A toy loader's side lever turns one shaft, ±20°, that works clutch and switch. Design that shaft; 200,000 a year.

Datum: its axis; y away from the lever, x rearward, z up.
- Bearings: bore 8.25 mm at y = 2, narrowing to 7.9 at -13.2; then 8.0 to 7.9 at -19.5.
- Lever: a sleeve, at least 7.5 mm inside, to y = -33.7. Then a socket to -39.7, 7.26 mm round, flats 5.06 apart, turned 3.5° from upright, anticlockwise seen from the lever. A 2.3 mm thread-forming screw enters 5.8 mm.
- Clutch spindle: parallel, 19.84 mm out, 26.7° below +x. Its ball end, 2.3 mm, is sprung toward +y. Its tip must sit at y = 0.4 with the lever in its middle position (10 N) and 2.3 at either end (4 N). All three positions must hold.
- Switch knob: 2 mm wide along x, y = 8.75 to 10.25, top 4.4 mm below the axis. Push it at least 1.7 mm each way; its own detent ends its 2 mm.
- The child's hand, 54 mm up, should feel 3 to 10 N.

One acetal moulding does it all: it slides well on the steel ball. The mould parts at the cam's face, y = 2.3, and the 8 mm shaft tapers away from there, which suits the narrowing bores.

A sector 2.2 mm thick reaches out to the spindle. On it stands a crest with a V notch, 1 mm deep with 45° flanks, for the middle position. Leaving it takes 10 x 19.8 / 54 = 3.7 N at the hand, plus friction. Ramps fall to either side, and the ball rests at their feet when the lever is at an end.

The spring presses on that notch for as long as the toy stands idle, and acetal creeps. A rib 6.5 mm deep behind the notch keeps the sector from bending away.

Two fork pegs, 2.5 mm apart, straddle the knob 5.7 mm below the axis and move it about 1.8 mm. The shaft is cored to 4.6 mm for an even wall, with a 1.8 mm pilot hole at the lever's end.

CAD program (CadQuery, mm):

```python
"""Cam."""

from math import atan2, cos, degrees, dist, radians, sin, sqrt, tan
import cadquery as cq

SIDES = (-1, 1)


def polar(r, angle, centre=(0, 0)):
    return centre[0] + r * cos(radians(angle)), centre[1] + r * sin(radians(angle))


def bearing(a, b):
    return degrees(atan2(b[1] - a[1], b[0] - a[0]))


DRAFT = 0.6
PILOT = 1.8
PILOT_L = 7.2
WHEELBASE, AXLE_Z = 84, 28
AXLES = [(0, AXLE_Z), (WHEELBASE, AXLE_Z)]
LEVER_AT = (60, 59.5)
LEVER_LEAN = 3.5
LEVER_SWING = 20
MODULE = 0.6
SHIFT = 0.4
PINION_T = 10
IDLER_T = 42
AXLE_T = 32


def centres(a, b):
    return MODULE * ((a + b) / 2 + SHIFT * (PINION_T in (a, b)))


FRONT_IDLER = polar(centres(AXLE_T, IDLER_T), 34, AXLES[0])
MID_IDLER = WHEELBASE / 2, FRONT_IDLER[1] + sqrt(centres(IDLER_T, IDLER_T) ** 2 - (WHEELBASE / 2 - FRONT_IDLER[0]) ** 2)
IDLERS = [FRONT_IDLER, MID_IDLER, (WHEELBASE - FRONT_IDLER[0], FRONT_IDLER[1])]
CLUTCH_AT = polar(centres(IDLER_T, PINION_T), 40, IDLERS[2])
DOG_GAP = 1
DOG_MESH = 0.9
CLUTCH_LIFT = DOG_MESH + DOG_GAP
SPINDLE_D = 2.3
CAM_Y, CAM_NOTCH, CAM_RAMP, CAM_D, CAM_FLATS, FORK = 2.3, 1, 45, 8, 5, (2.3, 5.7)
TIP_R = SPINDLE_D / 2
TIP_Y = CAM_Y - TIP_R - CLUTCH_LIFT  # centre of the spindle's round end, seated in the notch
CREST_Y = TIP_Y + TIP_R * sqrt(2) - CAM_NOTCH
CAM_END, CAM_R, CAM_WAY = -39.7, dist(LEVER_AT, CLUTCH_AT), bearing(LEVER_AT, CLUTCH_AT)
BOARD_AT = (44.5, 16, 45)
SWITCH_AT = (LEVER_AT[0] - BOARD_AT[0], -6.5)
SWITCH_Y = BOARD_AT[1] + SWITCH_AT[1]
FORK_END = SWITCH_Y + 1.5


def side(y):
    """A workplane across the shaft at y; it extrudes toward -y."""
    return cq.Workplane("XZ", origin=(0, y, 0))


def cam_end(shoulder):
    length = shoulder - CAM_END
    flats = (
        side(shoulder)
        .transformed(rotate=(0, 0, LEVER_LEAN))
        .rect(CAM_FLATS, CAM_D)
        .extrude(length, taper=DRAFT)
    )
    end = side(shoulder).circle(CAM_D / 2 - 0.4).extrude(length, taper=DRAFT).intersect(flats)
    return end.faces("<Y").edges().chamfer(0.5)


def make_cam():
    """The lever's shaft, with the face cam that opens the clutch and the fork that moves the switch."""
    shoulder, end = CAM_END + 6.2, FORK_END
    back = CAM_Y + 2.2
    foot = CAM_R * sin(radians(LEVER_SWING)) - TIP_R * tan(radians(CAM_RAMP / 2))  # in gear the spindle sits here, and holds the lever on its stop

    cam = (
        side(CAM_Y).circle(CAM_D / 2).extrude(CAM_Y - shoulder, taper=DRAFT)
        .union(side(CAM_Y).circle(CAM_D / 2).extrude(CAM_Y - end, taper=DRAFT))
        .union(cam_end(shoulder))
    )

    r, half_arc = CAM_R + 2.7, LEVER_SWING + 4
    sector = (
        side(CAM_Y)
        .moveTo(0, 0)
        .lineTo(*polar(r, CAM_WAY - half_arc))
        .threePointArc(polar(r, CAM_WAY), polar(r, CAM_WAY + half_arc))
        .close()
        .extrude(CAM_Y - back)
    )
    cam = cam.union(sector).union(side(CAM_Y).circle(15.6 / 2).extrude(CAM_Y - back))

    rib = [polar(r, CAM_WAY + a) for r, a in ((3, -20), (CAM_R, -3), (CAM_R, 3), (3, 20))]  # backs the notch against the clutch spring
    cam = cam.union(side(back).polyline(rib).close().extrude(back - end, taper=DRAFT))

    # two ramps, and the notch for neutral between them
    half = [(CAM_Y, foot), (CAM_Y - 1.4, foot - 1.4 / tan(radians(CAM_RAMP))), (CREST_Y, CAM_NOTCH + 0.55), (CREST_Y, CAM_NOTCH)]
    crest = (
        cq.Workplane("YZ", origin=(CAM_R - 2.6, 0, 0))
        .polyline(half + [(CREST_Y + CAM_NOTCH, 0)] + [(y, -z) for y, z in reversed(half)])
        .close()
        .extrude(2.6 + 1.9)
        .rotate((0, 0, 0), (0, 1, 0), -CAM_WAY)
    )
    cam = cam.union(crest)

    for s in SIDES:  # the fork stops 0.2 short of the switch's travel, which the switch's own detent finishes
        tip = side(back).center(s * FORK[0], -FORK[1]).circle(2.1 / 2).extrude(back - end, taper=DRAFT)
        prong = (
            side(back)
            .polyline([(s * 1.7, -2.5), (s * 3.3, -1.5), (s * 3.2, -FORK[1]), (s * 1.7, -FORK[1])])
            .close()
            .extrude(back - end, taper=DRAFT)
        )
        cam = cam.union(tip).union(prong)

    bore_end = CAM_END + PILOT_L + 1
    bore = side(end).circle(4.6 / 2).extrude(end - bore_end, taper=DRAFT)
    pilot = side(bore_end).circle(PILOT / 2).extrude(bore_end - CAM_END)
    return cam.cut(bore).cut(pilot)


result = make_cam()
```
